- Four uprights hold the shelves of a 19-inch rack inside a welded frame; 160 a year.
- Each stands between a bottom and a top member, 700 apart. On one side, the folded edges of a cover panel leave only 13 of depth behind the rack opening.
- The side toward the opening must be flat, because shelves slide past it.
- Each shelf is held by one M6 bolt in every upright, on its centre line. Today's shelves have their bolts at 35, 235 and 535 above the foot.
- Customers will ask for other shelf heights, and a shelf must be adjustable by a few millimetres to meet its front panel.
- Load: 100 N down on each upright.
- Cable looms run alongside and need places to be tied.

A plain strip would do for the bolts and for the load, but it is too limp. At 45 x 2 and 700 long it buckles at about 130 N if its ends can tilt, and at four times that, some 500 N, with both ends welded, against the 100 N asked. But a sideways push of 50 N at mid-height, from a shelf or a cable, would bend it by about 14. Folding a 12 lip along each edge makes it some forty times stiffer that way, and still fits within the 13 of depth. Both lips point away from the opening, so the shelf side stays flat.

Thirteen upright slots, 26 x 7, run up the middle at a pitch of 50, the first at 35. A 6 mm bolt can move 10 up or down in its slot, so a shelf can be set to its front panel before the bolts are tightened. Free slots take cable ties.

It is laser cut from S235 sheet with its slots and then folded twice. The ends are square, for welding.

CAD program (OpenSCAD, mm):

```openscad
// Upright, lying along x with its shelf side on z = 0; its foot is at x = -350.
// SILL_Z, DECK_Z and SLOT_Z are heights above the floor, and the foot stands at DECK_Z.

$fn = 96;

SILL_Z = 100;
POST_H = 700;
SILL_H = 60;
DECK_Z = SILL_Z + SILL_H;
UPRIGHT_W = 45;
UPRIGHT_LIP = 12;
UPRIGHT_T = 2;
SLOT_Z = 195;
SLOT_PITCH = 50;
SLOTS = 13;
SLOT_L = 26;
SLOT_W = 7;
eps = 0.01;

// Rectangle standing on y = 0, its two lower corners rounded.
module trough(wide, high, r) {
    hull() {
        for (side = [-1, 1])
            translate([side * (wide / 2 - r), r]) circle(r);
        translate([-wide / 2, r]) square([wide, high - r]);
    }
}

// Sheet on z = 0 with lips bent up at -y and +y; the inside radius is one thickness.
module pan(wide, deep, t, lip) {
    rotate([90, 0, 90])
        linear_extrude(wide, center = true)
            difference() {
                trough(deep, lip, 2 * t);
                translate([0, t]) trough(deep - 2 * t, lip, t);
            }
}

module slot(length, width) {
    hull()
        for (side = [-1, 1])
            translate([side * (length - width) / 2, 0]) circle(d = width);
}

difference() {
    pan(POST_H, UPRIGHT_W, UPRIGHT_T, UPRIGHT_LIP);
    translate([0, 0, -eps])
        linear_extrude(UPRIGHT_T + 2 * eps)
            for (k = [0 : SLOTS - 1])
                translate([SLOT_Z + k * SLOT_PITCH - DECK_Z - POST_H / 2, 0])
                    slot(SLOT_L, SLOT_W);
}
```
